Between samples a probe is dipped into an upright polypropylene tube that is fed with rinse liquid from below. The liquid spills over the tube's rim. This cup catches the spill and leads it to a drain pump.

Heights are from the cup's underside, which stands on a fork 19 wide; x and y are from the tube's axis.
- The tube comes up through the cup, 12.1 in diameter, with its rim at 35. Below the underside it is 12.8 across. The joint must be tight and permanent.
- The drain elbow has an M8 x 1 taper thread, 4 long, and points to the left (-x). The pump draws more than twice the feed.
- The probe may cross with its tip at 46.
- The housing's face is 31 behind the axis.

The liquid is dilute nitric acid, and no metal may touch it. We build 800 a year.

Polypropylene stands the acid, and it welds to the tube, which is the same plastic. The cup is milled from a 25.4 square block, 43 high. That puts its rim 8 above the spill edge and 3 under the crossing probe.

A 12 mm hole runs through the bottom 15 mm. The tube is slightly larger, so it goes in tight and can be spin welded all round, without glue or a seal. Above that, a 17 mm well leaves a ring about 2.5 wide round the tube, where the overflow gathers.

The drain is tapped M8 in the left side at a height of 20. The elbow's 4 mm way then starts 3 mm above the well's floor, so only about 0.3 ml stays behind. The wall there is 4.2 thick, enough for the elbow's 4 mm of thread. The square outside gives the elbow a flat face.

The model, in OpenSCAD:

```openscad
// Rinse cup.

$fn = 96;
eps = 0.01;

CUP_W = 25.4;
CUP_H = 43;
CUP_WELL = 17;
CUP_FLOOR = 15;
CUP_NECK = 12;
DRAIN_H = 20;
DRAIN_THREAD = 8;
CORNER_R = 3;

module cup() {
    difference() {
        linear_extrude(CUP_H)
            offset(r = CORNER_R)
                square(CUP_W - 2 * CORNER_R, center = true);

        translate([0, 0, -eps])
            cylinder(d = CUP_NECK, h = CUP_H + 2 * eps);

        // the overflow gathers round the tube
        translate([0, 0, CUP_FLOOR])
            cylinder(d = CUP_WELL, h = CUP_H - CUP_FLOOR + eps);

        // tapped drain, open to the well
        translate([-CUP_W / 2 - eps, 0, DRAIN_H])
            rotate([0, 90, 0])
                cylinder(d = DRAIN_THREAD, h = CUP_W / 2 - 6 + eps);
    }
}

cup();
```
